Inside each suction cup of a glass lifter, a stiff plate joins the moulded rubber to a cast holder; 800 are needed a year. The datum is the centre of the holder's flat underside, a 212 mm disc with flats at y = ±95. The holder has six 13.5 mm holes, 12 mm long under the screw heads, on a 91 mm radius at 0, ±45, 135, 180 and 225 degrees, and slip holes for 6 mm dowels at x = 0, y = 70 and -50. Air passes at x = 72, y = 0, sealed by a 16 x 2 mm O-ring, and a G1/8 screen enters there from the glass side. Plate and the rubber beneath it have 23 mm of height. The joint carries 981 N along or off the glass, and must neither leak nor let the rubber tear away.

The plate follows the holder's outline and is 20 mm thick, which leaves 3 mm of rubber beneath it. I choose 6061-T6: it is light and takes threads well. The blank is laser-cut, then milled and tapped in one set-up from its top.

Only the air port goes through. The six M12 threads are blind, drilled 18.4 mm deep over a 1.6 mm floor, so moulding rubber can't enter and air can't leak past the screws. A flat-bottomed drill must finish these holes: the point of a common 10.2 mm drill is 3.1 mm long and would break through the floor. An M12 x 25 screw engages 13 mm. The two dowel holes are blind press fits; their unequal spacing stops the holder from going on the wrong way round.

A rebate of 4 x 4 mm runs round the upper rim. Rubber fills it and is shut in by the holder, which backs up the bond. The O-ring seat is 1.6 mm deep and squeezes the 2 mm cord by a fifth.

CAD program (CadQuery, mm):

```python
"""Cup insert."""

import math
import cadquery as cq

G18 = 9.73
INSERT_D, INSERT_FLATS, INSERT_T = 212, 190, 20
REBATE_W, REBATE_DEEP = 4, 4  # the rubber wraps over the insert's rim, and the holder shuts it in there
SCREW_CORE = 10.2
SCREW_DRILLED = 18.4
SCREW_TAPPED = 15.7
DOWEL_DRILLED = 16
SCREW_R = 91
SCREW_ANGLES = (-45, 0, 45, 135, 180, 225)
SCREW_D = 12
PORT_X = 72
SEAL_D, SEAL_DEEP = 20, 1.6  # seat of an O-ring 16 x 2 round the port
DOWEL_YS = (70, -50)
DOWEL_PRESS = 5.97


def insert_outline(inset=0):
    return (
        cq.Sketch()
        .circle(INSERT_D / 2 - inset)
        .rect(2 * INSERT_D, INSERT_FLATS - 2 * inset, mode="i")
        .clean()
    )


def insert_plate():
    rim = (
        cq.Workplane("XY", origin=(0, 0, -INSERT_T))
        .placeSketch(insert_outline())
        .extrude(INSERT_T - REBATE_DEEP)
    )
    top = cq.Workplane("XY").placeSketch(insert_outline(REBATE_W)).extrude(-REBATE_DEEP)
    return rim.union(top)


SCREWS = [(SCREW_R * math.cos(math.radians(a)), SCREW_R * math.sin(math.radians(a))) for a in SCREW_ANGLES]
DOWELS = [(0, y) for y in DOWEL_YS]  # unequally spaced, so that the ports can only meet

result = (
    insert_plate()
    .faces(">Z")
    .workplane(origin=(0, 0, 0))
    .pushPoints(SCREWS)
    .cboreHole(SCREW_CORE, SCREW_D, SCREW_TAPPED, SCREW_DRILLED)
    .pushPoints(DOWELS)
    .hole(DOWEL_PRESS, DOWEL_DRILLED)
    .pushPoints([(PORT_X, 0)])
    .cboreHole(G18, SEAL_D, SEAL_DEEP)
)
```
